Balls of 40 to 40.6 mm, pushed with up to 13 N, climb a column from a feeder to a swinging head of about 0.46 kg; this is one half, 20,000 a year. Given as (forward of the feeder's outlet face, above the table), the path enters level at (0, 69) and leaves level at (114, 200), and the other half joins on its middle plane with 2.9 mm screws at (16, 14), (78, 14), (81, 62), (46, 204) and (46, 240). It also holds a 2.5 mm deck, 21.9 mm to this side, at height 257, below which a lever swings in from the front at 243; M7 sockets through its side at (44, 36), (62, 36) and (80, 36); half a 12 x 9 mm plug in its rear at height 37; half a 4.4 mm grommet at (34, 243); a 14 mm foot pad at 72 forward, 13 sideways; and, beside the 43 mm wide outlet, a ledge at height 90.5 with an M3 thumbscrew 17 mm in, 26.3 mm sideways.

Splitting the column on the path's middle plane lets each half draw straight from its mould, with the curved duct open to the core. ABS with 2.5 mm outer walls suits a housing that is handled and docked.

The duct is 43.4 mm high and this half is 22 mm deep, so a 40.6 mm ball has about 3 mm to spare. Bends of 55 and 50 mm radius at the centre line join the two levels.

A tongue, 2.5 mm thick at its edge and 3 mm at the joint, reaches 42 mm into the feeder and roofs its outlet. Its nose narrows by 4 mm over the last 9 mm, so that it finds the opening, and its shoulder lies on the ledge beneath the thumbscrew.

Ribs inside form a groove for the deck, which slides in before the halves close. Five screw bosses stand 1 mm past the joint and enter the other half, which lines the two ducts up.

The part in FreeCAD (millimetres):

```python
"""Far column half. The feeder's outlet face lies at x = -112, and forward is -x; y is the height above the table.
The joint lies at z = 0: the half is drawn on its +z side, and mirrored to -z at the end."""

import math
import FreeCAD as App
import Part
from FreeCAD import Vector

WALL, RIB = 2.5, 2.0
FINE_DRAFT, SHUT_OFF = 0.6, 3.0
PILOT_D, BOSS_D = 2.4, 6.0
SPIGOT_H = 1.0  # a boss enters its mate's well
LEAD_IN = 0.5
NOSE_X = -112
DUCT_W = 43
LEDGE_Z = 90.5
LEDGE_X = -88
CLAMP_X = -95
FOOT_D = 14
FOOT_H = 2
DOCK_Z = 37
POT_BUSH_D = 7
COLUMN_HALF, COLUMN_FRONT, COLUMN_BACK, COLUMN_TOP, HEEL_X, GALLERY_X = 24.5, -206, -146, 263, -115, -213
RISER_X, LOWER_BEND_R, UPPER_BEND_R, DUCT_Z, BARREL_Z = -176, 55, 50, 69, 200
TONGUE_X, TONGUE_NOSE = -70, (9, 4)  # the nose narrows by 4 a side over 9, and finds the outlet
COLUMN_BAND_Z, COLUMN_FOOT = 150, (-184, 13)
COLUMN_SCREWS = ((-190, 14), (-128, 14), (-193, 62), (-158, 204), (-158, 240))
LEAD_SOCKETS, SWING_LEAD_Z = ((-192, 36), (-174, 36), (-156, 36)), 243  # upper wheel, lower wheel and swing, in the far side
LEAD_HOLE_D = 4.4
PLUG_W, PLUG_H = 12, 9
SWING_DECK_Z = 257
CAP_TOP = 288


def lean(height, angle):
    """What a drafted wall gives way over a height."""
    return height * math.tan(math.radians(angle))


MOUTH_X = RISER_X - UPPER_BEND_R
TONGUE_TOP = LEDGE_Z + WALL
COLUMN_SOLE = FOOT_H - lean(COLUMN_FOOT[1] - FOOT_D / 2, FINE_DRAFT)


def polygon(points):
    """A flat face through the points."""
    return Part.Face(Part.makePolygon(points + points[:1]))


def tapered(plan, z0, z1, angle):
    """The plan, counterclockwise, at z0, drawn to z1 with draft; a negative angle widens it."""
    near = [Vector(x, y, z0) for x, y in plan]
    give = lean(abs(z1 - z0), angle)
    count = len(near)
    far = []
    for i, p in enumerate(near):
        u = (p - near[i - 1]).normalize()
        v = (near[(i + 1) % count] - p).normalize()
        m, n = Vector(-u.y, u.x, 0), Vector(-v.y, v.x, 0)
        far.append(p + (m + n) * (give / (1 + m.dot(n))) + Vector(0, 0, z1 - z0))
    faces = [polygon(near), polygon(far)]
    for i in range(count):
        j = (i + 1) % count
        faces.append(polygon([near[i], near[j], far[j], far[i]]))
    return Part.makeSolid(Part.makeShell(faces))


def peg(d, z0, z1, angle, at):
    """A boss or a core pin: d across at z0, drafted toward z1."""
    base, direction, height = Vector(at[0], at[1], z0), Vector(0, 0, z1 - z0), abs(z1 - z0)
    if angle:
        return Part.makeCone(d / 2, d / 2 - lean(height, angle), height, base, direction)
    return Part.makeCylinder(d / 2, height, base, direction)


def slab(x0, x1, y0, y1, z0, z1, angle):
    """A rib or a window: the rectangle at z0, drafted toward z1."""
    return tapered([(x0, y0), (x1, y0), (x1, y1), (x0, y1)], z0, z1, angle)


def pilot(mouth, floor, at):
    """The cored hole of a thread-forming screw."""
    return peg(PILOT_D, mouth, floor, FINE_DRAFT, at)


def spigot(tip, root, angle, at):
    """A screw's boss, chamfered to find its mate's well."""
    neck = tip + LEAD_IN
    return peg(BOSS_D, neck, root, -angle, at).fuse(peg(BOSS_D, neck, tip, 40, at))


def duct(half, height, angle, nose=NOSE_X + 5):
    """The ball's way from the outlet, up the riser and forward to the head."""
    low_x, low_z, high_z = RISER_X + LOWER_BEND_R, DUCT_Z + LOWER_BEND_R, BARREL_Z - UPPER_BEND_R
    far = half - lean(height, angle)
    section = [(-half, 0), (half, 0), (far, height), (-far, height)]
    outlet = polygon([Vector(low_x, DUCT_Z + o, z) for o, z in section])
    riser = polygon([Vector(RISER_X + o, low_z, z) for o, z in section])
    mouth = polygon([Vector(MOUTH_X, BARREL_Z + o, z) for o, z in section])
    pieces = [
        outlet.extrude(Vector(nose - low_x, 0, 0)),
        outlet.revolve(Vector(low_x, low_z, 0), Vector(0, 0, -1), 90),
        riser.extrude(Vector(0, high_z - low_z, 0)),
        mouth.revolve(Vector(MOUTH_X, high_z, 0), Vector(0, 0, -1), 90),
        mouth.extrude(Vector(-5, 0, 0)),
    ]
    return pieces[0].multiFuse(pieces[1:]).removeSplitter()


def column_plan(inset=0.0):
    """The room inside is open at the top and over the duct's mouth, where the swing lever comes in."""
    front, back, heel = COLUMN_FRONT + inset, COLUMN_BACK - inset, HEEL_X - inset
    gallery, top, sole = GALLERY_X - inset, COLUMN_TOP + inset, COLUMN_SOLE + inset
    return [(front + 12 - inset / 2, sole), (heel, sole), (heel, DUCT_Z), (back, DUCT_Z + 25), (back, top), (gallery, top),
            (gallery, BARREL_Z + 5), (front, BARREL_Z - 5), (front, 22 + inset / 4)]


def lever_opening():
    """All that lies before the opening for the swing lever, which leans where the mould's halves shut on each other."""
    return slab(2 * MOUTH_X, GALLERY_X, BARREL_Z, CAP_TOP, 0, COLUMN_HALF, -SHUT_OFF)


def column_skin():
    skin = tapered(column_plan(), 0, COLUMN_HALF, FINE_DRAFT).cut(lever_opening())
    rim = [e for e in skin.Edges if e.CenterOfMass.z > COLUMN_HALF - 0.01]
    skin = skin.makeFillet(3, [e for e in rim if abs(e.CenterOfMass.x - COLUMN_FRONT) < 1 or abs(e.CenterOfMass.x - COLUMN_BACK) < 1])
    skin = skin.fuse(duct(DUCT_W / 2 + WALL + 0.2, COLUMN_HALF, FINE_DRAFT)).removeSplitter()
    # A groove, 0.4 deep, runs round the riser's waist
    band = slab(COLUMN_FRONT - 1, COLUMN_BACK + 1, COLUMN_BAND_Z - 0.6, COLUMN_BAND_Z + 0.6, 0, COLUMN_HALF, -FINE_DRAFT)
    skin = skin.cut(band.cut(tapered(column_plan(0.4), 0, COLUMN_HALF - 0.4, FINE_DRAFT)))
    # The open ends lean, where the mould's halves shut on each other
    for x0, x1, y0, y1 in ((NOSE_X, 0, 0, COLUMN_TOP), (2 * MOUTH_X, MOUTH_X, 0, COLUMN_TOP), (MOUTH_X, 0, COLUMN_TOP, CAP_TOP)):
        skin = skin.cut(slab(x0, x1, y0, y1, 0, COLUMN_HALF, -SHUT_OFF))
    return skin.removeSplitter()


def screw_bosses(half, places, height):
    """The bosses that the screws draw into."""
    for at in places:
        half = half.fuse(spigot(-SPIGOT_H, height - 1, FINE_DRAFT, at))
    for at in places:
        half = half.cut(pilot(-SPIGOT_H, height - WALL, at))
    return half


def plug_notch():
    """Half of the dock plug's seat in the heel; its faces lean, where the mould's halves shut on each other."""
    wall = HEEL_X - lean(PLUG_W / 2, FINE_DRAFT)
    return slab(wall - 4, wall + 0.05, DOCK_Z - PLUG_H / 2, DOCK_Z + PLUG_H / 2, PLUG_W / 2, 0, -SHUT_OFF)


def column_half():
    inner = COLUMN_HALF - WALL
    room = tapered(column_plan(WALL), 0, inner, FINE_DRAFT)
    room = room.cut(lever_opening()).cut(duct(DUCT_W / 2 + RIB, inner, -FINE_DRAFT))
    half = column_skin().cut(room)
    # Tongue that roofs the outlet; each thumbscrew's head clamps an edge of it and, on the screw's outer side, a pad on the feeder's ledge, behind a bead
    thick = lean(COLUMN_HALF, FINE_DRAFT)
    half = half.fuse(slab(NOSE_X - 2, LEDGE_X - 0.4, LEDGE_Z - thick, TONGUE_TOP + thick, 0, COLUMN_HALF, FINE_DRAFT))
    half = half.fuse(slab(LEDGE_X - 2, TONGUE_X, LEDGE_Z - thick, TONGUE_TOP + thick, 0, DUCT_W / 2 - 0.5, FINE_DRAFT))
    half = half.fuse(slab(CLAMP_X + 4.7, LEDGE_X - 0.4, LEDGE_Z + 1, TONGUE_TOP + 1, 0, COLUMN_HALF, FINE_DRAFT))
    half = half.removeSplitter()
    # Lead-ins: the nose finds the outlet, and the shoulders ride up onto its ledge
    length, width = TONGUE_NOSE
    y = LEDGE_Z - WALL
    nose = polygon([Vector(TONGUE_X - length, y, DUCT_W / 2 - 0.5), Vector(TONGUE_X, y, DUCT_W / 2 - 0.5 - width),
                    Vector(TONGUE_X, y, COLUMN_HALF), Vector(TONGUE_X - length, y, COLUMN_HALF)])
    half = half.cut(nose.extrude(Vector(0, 2 * (WALL + 1), 0)))
    z = DUCT_W / 2 - 0.5
    shoulder = polygon([Vector(LEDGE_X - 4, LEDGE_Z - 1, z), Vector(LEDGE_X, LEDGE_Z - 1, z), Vector(LEDGE_X, LEDGE_Z + 1.3, z)])
    half = half.cut(shoulder.extrude(Vector(0, 0, WALL + 2)))
    half = half.cut(duct(DUCT_W / 2 + 0.2, inner, FINE_DRAFT, NOSE_X))
    # Groove for the swing deck, notches in the seam for the dock plug and the swing lead's grommet, holes for the leads' sockets
    for z in (SWING_DECK_Z - RIB, SWING_DECK_Z + WALL + 0.1):
        half = half.fuse(slab(GALLERY_X + 2, COLUMN_BACK - 1, z, z + RIB, inner - 2.5, inner + 1, 0))
    half = half.fuse(slab(GALLERY_X + 16, GALLERY_X + 16 + RIB, SWING_DECK_Z - 1, SWING_DECK_Z + WALL + 1, inner - 2.5, inner + 1, 0))
    half = half.removeSplitter()
    half = half.cut(plug_notch())
    half = half.cut(Part.makeCylinder(LEAD_HOLE_D / 2, WALL + 2, Vector(COLUMN_BACK + 1, SWING_LEAD_Z, 0), Vector(-1, 0, 0)))
    for at in LEAD_SOCKETS:
        half = half.cut(peg(POT_BUSH_D + 0.4, inner, COLUMN_HALF, 0, at))
    return screw_bosses(half, COLUMN_SCREWS, COLUMN_HALF).removeSplitter()


result = column_half().mirror(Vector(0, 0, 0), Vector(0, 0, 1))
Part.show(result)
```
